One steel end plate is used on both sides of a travelling bridge, so each has a bearing bore that stays empty. Please close it; 40 a year.

From the bore's centre: the bore is 105 across, and around it lies a milled seat 150 across and 1 mm deep. Four M8 threads, 16 mm deep, sit on a 126 mm circle at 45° to the plate's edge. Use them, because they are there for the housing on the other side.

No load, no pressure. Chips and coolant mist should stay out, and it may be stepped on during erection. It must come off with a hexagon key if the plate is ever turned round.

Nothing loads this cover except a boot, so a plain disc will do. A turned lip would centre it in the bore, but four screws place it well enough and a flat part needs only the laser.

The disc is 146 mm across. It drops into the 150 mm seat with 2 mm of play all round and overlaps the bore by 20.5 mm. The four holes are 9 mm on the 126 mm circle, with 5.5 mm of metal outside them.

I choose 8 mm S235. It won't bend under a person, and an M8 x 20 screw then enters the thread by 12 mm, which is ample and stops short of the bottom. The edges are tumbled and the disc is blackened.

CAD program (FreeCAD, mm):

```python
"""Bore cover."""

import math

import FreeCAD as App
import Part
from FreeCAD import Vector

HOUSING_FLANGE = 146
HOUSING_PCD = 126
COVER_T = 8
CLEARANCE_D = 9  # M8


def polar(r, degrees):
    return r * math.cos(math.radians(degrees)), r * math.sin(math.radians(degrees))


def ring(pcd, count, z, start=0):
    return [Vector(u, v, z) for u, v in (polar(pcd / 2, start + 360 * k / count) for k in range(count))]


cover = Part.makeCylinder(HOUSING_FLANGE / 2, COVER_T)
bolts = [Part.makeCylinder(CLEARANCE_D / 2, COVER_T, p) for p in ring(HOUSING_PCD, 4, 0, 45)]

result = cover.cut(bolts)
Part.show(result)
```
